When a network card of about 0.2 kg is slid forward into its connectors in a server, something has to carry it 2.3 mm above the steel floor and keep its solder side off the metal. Measured back from the rack posts and sideways from the centre line, the free floor is bounded by a raised bead ending at 580 mm, the rear panel's foot at 671 mm, a cage's foot at 61 mm and the main board's edge at −26 mm; a card latch takes the corner up to 603 mm and −14.5 mm. The floor is flat there, may not be drilled, and air at up to 65 °C passes over it; 50,000 a year.

Keeping a live card off steel calls for an insulator, and PC-ABS, flame-retardant and injection moulded, stands 65 °C under so light a load. The guide is a flat plate, taped to the floor since no holes are allowed.

The plate is 1.5 mm thick and carries two pads of 9 x 38 mm, 0.8 mm high, which together make the 2.3 mm. The card slides on these pads alone, so it rubs on little area. One stands near the front on the cage's side, the other 58 mm further back and nearer the centre line, which supports the card at both ends.

The outline runs from 584 to 669 mm and from −23 to 60.5 mm, clear of every neighbour. One corner is cut off obliquely to pass the latch. Eight openings lighten the plate, and it draws from a simple two-part mould.

The model, in CadQuery:

```python
"""Card guide. The network card slides on its two pads."""

import cadquery as cq

guide = (
    cq.Workplane("XY")
    .polyline([(584, 60.5), (584, 16), (610, -12), (610, -23), (669, -23), (669, 60.5)])
    .close()
    .extrude(1.5)
    .edges("|Z")
    .fillet(2)
)

pads = (
    cq.Workplane("XY", origin=(0, 0, 1.5))
    .pushPoints([(594, 37), (652, 12)])
    .rect(9, 38)
    .extrude(0.8)
    .edges("|Z")
    .fillet(1)
)

large_windows = (
    cq.Workplane("XY")
    .pushPoints([(611, 48), (640, 48)])
    .rect(14, 19)
    .extrude(1.5)
    .edges("|Z")
    .fillet(1.5)
)

small_windows = (
    cq.Workplane("XY", origin=(630, 7, 0))
    .rarray(15, 15.7, 2, 3)
    .rect(9.5, 9.5)
    .extrude(1.5)
    .edges("|Z")
    .fillet(1)
)

result = guide.union(pads).cut(large_windows).cut(small_windows)
```
